- Job: turn one lower forming roll of a chain-driven roll former.
- Datum: the strip's middle; distances run along the shaft.
- Roll: bore 55 mm, 80 to 130 mm wide, centred on the datum, key 16 x 10 x 70. Loose sleeves, 68 mm outside, fill the space out to 80 mm on both sides. The roll must be centred without measuring.
- Bearings: two 6209 (bore 45, width 19), middles at 205 mm left and right. Each shoulder takes thrust outward.
- Double sprocket: left end, from 232 to 306 mm, bore 40 mm, key 12 x 8 x 63.
- Loads: 5 kN across the roll, an estimate. At full motor torque the chains pull 7.4 kN at 252 mm and, the opposite way, 8.7 kN at 294 mm.
- Speed 38 rpm, in dusty sheds.
- Quantity: 480 a year.

Roll, bearings and sprocket all have to run true to one axis, so the shaft is turned from C45 and its seats are ground. Undercuts 2.5 mm wide give the wheel room at the shoulders.

A 63 mm collar has its face at 80 mm on the left. Sleeves and roll slide on from the right, and two nuts on an M55 x 2 thread draw them against it, which centres any width of roll.

The 5 kN in the middle of a 410 mm span gives 512 N m, about 36 MPa at the roll's keyway. The sprocket end is worse: where its key slot begins, (8.7 x 56.5 - 7.4 x 14.5) N m / 5.4 cm³ = 71 MPa, reversed every turn.

Between the seats the shaft is 52 mm thick, which leaves a 3.5 mm shoulder for each bearing. The left end stops at 305 mm, 1 mm inside the sprocket, so that a washer on an M12 bolt clamps the hub and not the shaft.

The part in build123d (millimetres):

```python
"""Lower shaft."""

import math
from build123d import *

BED_W = 520
BEAM_W = 110
BEAM_X = (BED_W - BEAM_W) / 2
BEARING_D = 45
BEARING_W = 19
SHAFT_D, SHAFT_NECK, SHAFT_END_D = 55, 52, 40
SHOULDER_X = BEAM_X - BEARING_W / 2
PLAIN_END_X, HUB_X = 218, 232
ROLL_SEAT, JOURNAL, HUB_SEAT = SHAFT_D - 0.02, BEARING_D + 0.01, SHAFT_END_D - 0.02  # g6 for roll and hubs, k6 for 6209
STACK_HALF = 80
SHAFT_THREAD = (76, 106)
THREAD_RELIEF = 5
DATUM_D, DATUM_W = 63, 14  # the shaft's collar, against which two nuts draw sleeves and roll
UNDERCUT = (2.5, 0.3)
CENTRE_D, END_THREAD, END_SINK, END_DEPTH = 8, 12, 15, 32  # centre holes DIN 332, plain and tapped
ROLL_KEY = (16, 10, 70, 6, 4.3)
HUB_KEY = (12, 8, 32, 5, 3.3)
SPROCKET_KEY = (12, 8, 63, 5, 3.3)
SPROCKET_L = 74
GEAR_W = 40
CUT = Mode.SUBTRACT


def outline(points, plane=Plane.XY):
    """A closed sketch; a third number rounds that corner."""
    with BuildSketch(plane) as sketch:
        with BuildLine():
            Polyline(*[p[:2] for p in points], close=True)
        make_face()
        for u, v, radius in (p for p in points if len(p) == 3):
            fillet(sketch.vertices().sort_by_distance((u, v, 0))[0], radius)
    return sketch.sketch


def turn(points, mode=Mode.ADD):
    """A body of revolution about z, from diameters and heights."""
    revolve(outline([(d / 2, *rest) for d, *rest in points], Plane.XZ), Axis.Z, mode=mode)


def key_seat(d, key, z, mode=CUT):
    """The round-ended seat of a key, on the +x side of a shaft along z."""
    with BuildSketch(Plane.YZ.offset(d / 2 - key[3])) as seat:
        with Locations((0, z)):
            SlotOverall(key[2], key[0], rotation=90)
    extrude(seat.sketch, key[1], mode=mode)


def undercut(d, shoulder):
    width, depth = UNDERCUT
    return [(d - 2 * depth, shoulder), (d - 2 * depth, shoulder + width), (d, shoulder + width)]


def centre_hole(mouth, bore, end):
    return [(mouth, end), (bore, end - (mouth - bore) / 2 / math.tan(math.radians(30)))]


def hub_key(side):
    """The key of a sprocket on the left or a gear on the right, and how far its middle lies from the hub's shoulder."""
    return (HUB_KEY, GEAR_W / 2) if side > 0 else (SPROCKET_KEY, SPROCKET_L / 2)


left_hub = SPROCKET_L
right_hub = 0

(start, stop), (width, depth), collar = SHAFT_THREAD, UNDERCUT, STACK_HALF + DATUM_W
halves = ([(ROLL_SEAT, STACK_HALF - width), (ROLL_SEAT - 2 * depth, STACK_HALF - width), (ROLL_SEAT - 2 * depth, STACK_HALF), (DATUM_D, STACK_HALF),
           (DATUM_D, collar), (SHAFT_NECK, collar + (DATUM_D - SHAFT_NECK) / 2)],
          [(ROLL_SEAT, start - THREAD_RELIEF), (SHAFT_NECK, start - THREAD_RELIEF), (SHAFT_NECK, start), (SHAFT_D, start), (SHAFT_D, stop), (SHAFT_NECK, stop + 1.5)])
for half, length in zip(halves, (left_hub, right_hub)):
    half += [(SHAFT_NECK, SHOULDER_X), *undercut(JOURNAL, SHOULDER_X)]
    if length:
        end = HUB_X + length - 1
        half += [(JOURNAL, HUB_X - 1), (JOURNAL - 0.6, HUB_X), *undercut(HUB_SEAT, HUB_X), (HUB_SEAT, end - 1), (HUB_SEAT - 2, end),
                 *centre_hole(END_SINK, END_THREAD, end), (END_THREAD, end - END_DEPTH), (0, end - END_DEPTH)]
    else:
        half += [(JOURNAL, PLAIN_END_X - 2), (JOURNAL - 2, PLAIN_END_X), *centre_hole(CENTRE_D, 0, PLAIN_END_X)]
with BuildPart() as shaft:
    turn([(d, -z) for d, z in halves[0][::-1]] + halves[1])
    key_seat(SHAFT_D, ROLL_KEY, 0)
    for s, length in ((-1, left_hub), (1, right_hub)):
        if length:
            key, middle = hub_key(s)
            key_seat(SHAFT_END_D, key, s * (HUB_X + middle))

result = shaft.part
```
